On the slack side of a planer's feed chain a sprung arm presses a plastic roller, 12 mm wide with a 10 mm bore, against the chain, and this piece is the roller's axle. The arm is 6 mm thick and has a reamed 8 mm hole; the roller runs right beside the arm's outer face, at about 160 r/min and with up to 20 N on it, and must not come off, though another chain passes close by with its nearest face 15 mm from that same arm face. It works in dust under a cover, with one to a machine and 600 machines a year.

With only 20 N to carry, the room beside the second chain decides the shape. There are 15 mm from the arm, and the roller takes 12 of them, so a screw head or a clip with its washer would be tight. I turn the stud in one piece from free-cutting steel, with a flat head only 1.5 mm thick. It ends 13.9 mm from the arm.

The head is 14 mm in diameter, 4 mm more than the roller's bore, which keeps the roller on. The running part is 9.8 mm in diameter and 12.4 mm long. That gives the plastic 0.2 mm of play on the diameter and 0.4 mm endwise, so it turns freely when it warms up.

The other end is 8.04 mm in diameter and as long as the arm is thick. It is pressed into the reamed hole with the roller already in place, until the larger diameter seats on the arm. No thread can work loose there.

The model, in FreeCAD:

```python
"""Short stud."""

import FreeCAD as App
import Part
from FreeCAD import Vector

TENSIONER_T = 6
TENSIONER_BORE = 10
TENSIONER_W = 12

length = TENSIONER_W
edge = 0.5

# A shaft of (diameter, length) steps, chamfered toward its ends.
tip = Part.makeCylinder(8.04 / 2, TENSIONER_T, Vector(0, 0, -TENSIONER_T))
tip = tip.makeChamfer(
    edge, [e for e in tip.Edges if e.CenterOfMass.z < -TENSIONER_T + 0.01]
)

shaft = Part.makeCylinder((TENSIONER_BORE - 0.2) / 2, length + 0.4)
shaft = shaft.makeChamfer(edge, [e for e in shaft.Edges if e.CenterOfMass.z < 0.01])

head = Part.makeCylinder(14 / 2, 1.5, Vector(0, 0, length + 0.4))
head = head.makeChamfer(edge, [e for e in head.Edges if e.isClosed()])

result = tip.fuse(shaft).fuse(head).removeSplitter()
Part.show(result)
```
